This part closes the port in a vacuum chamber's floor and carries the upper end of a lift bellows. A moving shaft passes through it.

- Chamber side: flat floor with a 20 mm port, four 1/4 inch bolts on a 50.8 mm circle with 9.5 mm heads, and an O-ring 25.12 x 1.78 mm.
- Bellows side: an end diaphragm of 0.1 mm foil, 31.7 mm across the rim and 16 mm in the bore. It must be joined vacuum tight at its rim and stay free to flex inside it.
- Shaft: 12.7 mm, on the same axis, with at least 0.75 mm of radial gap. The bellows is pumped through that gap.
- Room: 55 x 55 mm.
- 1 bar outside, 1e-6 mbar inside, bakeout at 150 °C, NF3 and oxygen cleaning.
- 400 a year, with no dedicated tooling.

The bolt holes alone span 57.6 mm, so a round flange won't fit in 55 mm. I make it 45.5 mm square with a hole in each corner, and clip the corners to a 59.5 mm circle.

It is 316L bar, turned and then milled. Seal face, groove and throat are cut in one chucking, so the tool marks run along the seal. The groove is 1.35 mm deep, which squeezes the 1.78 mm ring by 24% once the metal faces meet. Its 25.7 mm inner wall stretches the ring slightly and holds it.

A 14.5 mm throat leaves 0.9 mm round the shaft.

The foil needs an edge that melts as easily as it does, so the 31.7 mm collar ends in a lip 0.3 mm thick with a relief groove behind. Inside the lip the face is sunk 0.6 mm to let the diaphragm bend. The collar is 3.2 mm long, which leaves a plain band for a clamped chill ring during welding.

The model, in OpenSCAD:

```openscad
/* Fixed flange. */

$fn = 192;

EDGE = 0.2;  // edge break
BELLOWS_D = 31.7;
PLATE_T = 3;
COLLAR_L = 3.2;
ROOT_R = 0.4;
LIP_T = 0.3;
LIP_BORE = 29.7;
RECESS = 0.6;  // inside the lip the face is sunk clear of the end diaphragm
RELIEF_W = 0.6;
RELIEF_D = 30.1;
FLANGE_L = PLATE_T + COLLAR_L;
FIXED_SIDE = 45.5;
FIXED_D = 59.5;
THROAT_D = 14.5;  // the bellows is pumped through the gap round the shaft
BOLT_CIRCLE = 50.8;
BOLTS = 4;
BOLT_START = 45;
BOLT_HOLE_D = 6.8;  // clears a 1/4 inch bolt
GROOVE_BORE = 25.7;  // the ring is stretched 2.3% onto the inner wall
GROOVE_D = 30.5;
GROOVE_DEPTH = 1.35;  // 24% squeeze when metal meets metal
GROOVE_R = 0.2;
GROOVE_EDGE = 0.1;
eps = 0.01;

module outline() {
    intersection() {
        circle(d = FIXED_D);
        square(FIXED_SIDE, center = true);
    }
}

// A plate of the convex child outline, chamfered top and bottom.
module plate() {
    hull() {
        translate([0, 0, EDGE])
            linear_extrude(PLATE_T - 2 * EDGE) children();
        linear_extrude(PLATE_T)
            offset(delta = -EDGE) children();
    }
}

// The collar with its root fillet and relief groove.
module collar() {
    r = BELLOWS_D / 2;
    rotate_extrude()
        difference() {
            union() {
                square([r, COLLAR_L + eps]);
                difference() {
                    translate([r - eps, COLLAR_L - ROOT_R])
                        square([ROOT_R + eps, ROOT_R + eps]);
                    translate([r + ROOT_R, COLLAR_L - ROOT_R])
                        circle(ROOT_R, $fn = 48);
                }
            }
            translate([RELIEF_D / 2, LIP_T])
                square([r - RELIEF_D / 2 + eps, RELIEF_W]);
        }
}

// The raised weld lip on z = 0, its relief groove, the collar, and a plate of the child outline.
module flange() {
    difference() {
        union() {
            translate([0, 0, COLLAR_L]) plate() children();
            collar();
        }
        translate([0, 0, -eps])
            cylinder(h = RECESS + eps, r1 = LIP_BORE / 2 + eps, r2 = LIP_BORE / 2 - RECESS);
    }
}

// Cutter for a hole from z0 to the top face, chamfered at both ends.
module hole(d, z0) {
    r = d / 2;
    rotate_extrude()
        polygon([
            [0, z0 - eps],
            [r + EDGE + eps, z0 - eps],
            [r, z0 + EDGE],
            [r, FLANGE_L - EDGE],
            [r + EDGE + eps, FLANGE_L + eps],
            [0, FLANGE_L + eps]
        ]);
}

// Cutter for the seal groove, with rounded floor corners and broken rims.
module groove() {
    r1 = GROOVE_BORE / 2;
    r2 = GROOVE_D / 2;
    floor_z = FLANGE_L - GROOVE_DEPTH;
    rotate_extrude() {
        hull() {
            for (x = [r1 + GROOVE_R, r2 - GROOVE_R])
                translate([x, floor_z + GROOVE_R]) circle(GROOVE_R, $fn = 32);
            translate([r1, floor_z + GROOVE_R])
                square([r2 - r1, GROOVE_DEPTH - GROOVE_R + eps]);
        }
        polygon([
            [r1, FLANGE_L - GROOVE_EDGE],
            [r2, FLANGE_L - GROOVE_EDGE],
            [r2 + GROOVE_EDGE + eps, FLANGE_L + eps],
            [r1 - GROOVE_EDGE - eps, FLANGE_L + eps]
        ]);
    }
}

difference() {
    flange() outline();
    hole(THROAT_D, RECESS);
    for (i = [0 : BOLTS - 1])
        rotate([0, 0, BOLT_START + i * 360 / BOLTS])
            translate([BOLT_CIRCLE / 2, 0, 0])
                hole(BOLT_HOLE_D, COLLAR_L);
    groove();
}
```
